Job: carry one roller of a rail clamp. The axle stands still and the roller turns on it at about 200 rpm.

Depths from the axle's top end:
- 0 to 30 mm: a 30 mm reamed seat, with an M8 cross bolt at 10 mm.
- 33 to 53 and 62.5 to 82.5 mm: two drawn-cup needle bearings for a 30 mm shaft, without inner rings.
- 83 to 87 mm: a needle thrust bearing, 30 × 47 × 4. The axle must support it from below.
- The space below is 49 mm across and closed at 93 mm.

Rated loads are 8.3 kN on the lower needle bearing, 3.5 kN the opposite way on the upper, and 2.2 kN of thrust. Proof load doubles them. Grease must enter from the top, clear of the bolt, and reach the closed space. 240 a year.

The needles roll directly on the axle, so its skin must be as hard as a bearing ring while the core stays tough. 16MnCr5 is turned, case-hardened and ground to 29.99 mm, which also fits the reamed seat.

At the seat's edge the bending is 8.3 × 42.5 − 3.5 × 13 = 0.31 kN·m. The section modulus is 2,650 mm³, so the stress is about 120 MPa, and 240 in proof.

A head 46 mm wide and 5 thick, in one piece with the axle, carries the thrust bearing at 87 mm. It leaves 1 mm to the floor. A small undercut beside it lets the grinding wheel run out.

The grease hole is 5 mm wide and runs the full length, 9 mm off centre. It passes the 8.2 mm bolt hole with 2.4 mm of steel between. Its top is tapped M6 for a nipple. Grease therefore comes out below the bearings and rises through them.

The part in CadQuery (millimetres):

```python
"""Roller axle. The needles run on its journal. Grease comes out under the head, rises through all three bearings and leaves by the seal."""

import cadquery as cq

LEAD_IN = 1
HOUSING_L = 65
CROSS_HOLE = 8.2
CROSS_BOLT_AT = 10
FLANGE_T = 22
ROLLER_GAP = 2
THRUST_T = 4
JOURNAL_D, UNDERCUT_D, UNDERCUT_W, AXLE_HEAD_D, AXLE_HEAD_T = 29.99, 29.4, 1, 46, 5  # the journal is 30 h6
ROLLER_BOSS_L, RECESS_DEPTH = 4, 10
NIPPLE_OFF = 9
NIPPLE_THREAD = 6
CENTRE_D = 5
NIPPLE_CORE, NIPPLE_TAP = 5, 7
FLANGE_AT = HOUSING_L + ROLLER_GAP
ROLLER_END = -FLANGE_T - ROLLER_BOSS_L
RECESS_FLOOR = ROLLER_END + RECESS_DEPTH
AXLE_L = FLANGE_AT - RECESS_FLOOR + THRUST_T

profile = [
    (0, -CENTRE_D / 2),
    (CENTRE_D / 2, 0),
    (JOURNAL_D / 2 - LEAD_IN, 0),
    (JOURNAL_D / 2, -LEAD_IN),
    (JOURNAL_D / 2, UNDERCUT_W - AXLE_L),
    (UNDERCUT_D / 2, UNDERCUT_W - AXLE_L),
    (UNDERCUT_D / 2, -AXLE_L),
    (AXLE_HEAD_D / 2, -AXLE_L),
    (AXLE_HEAD_D / 2, -AXLE_L - AXLE_HEAD_T + LEAD_IN),
    (AXLE_HEAD_D / 2 - LEAD_IN, -AXLE_L - AXLE_HEAD_T),
    (0, -AXLE_L - AXLE_HEAD_T),
]

cross_hole = (
    cq.Workplane("XZ", origin=(0, 0, -CROSS_BOLT_AT))
    .circle(CROSS_HOLE / 2)
    .extrude(AXLE_HEAD_D / 2, both=True)
)

axle = (
    cq.Workplane("XZ")
    .polyline(profile)
    .close()
    .revolve(360, (0, 0), (0, 1))
    .cut(cross_hole)
    .copyWorkplane(cq.Workplane("XY"))
    .pushPoints([(NIPPLE_OFF, 0)])
    .cboreHole(NIPPLE_CORE, NIPPLE_THREAD, NIPPLE_TAP)
)

result = axle
```
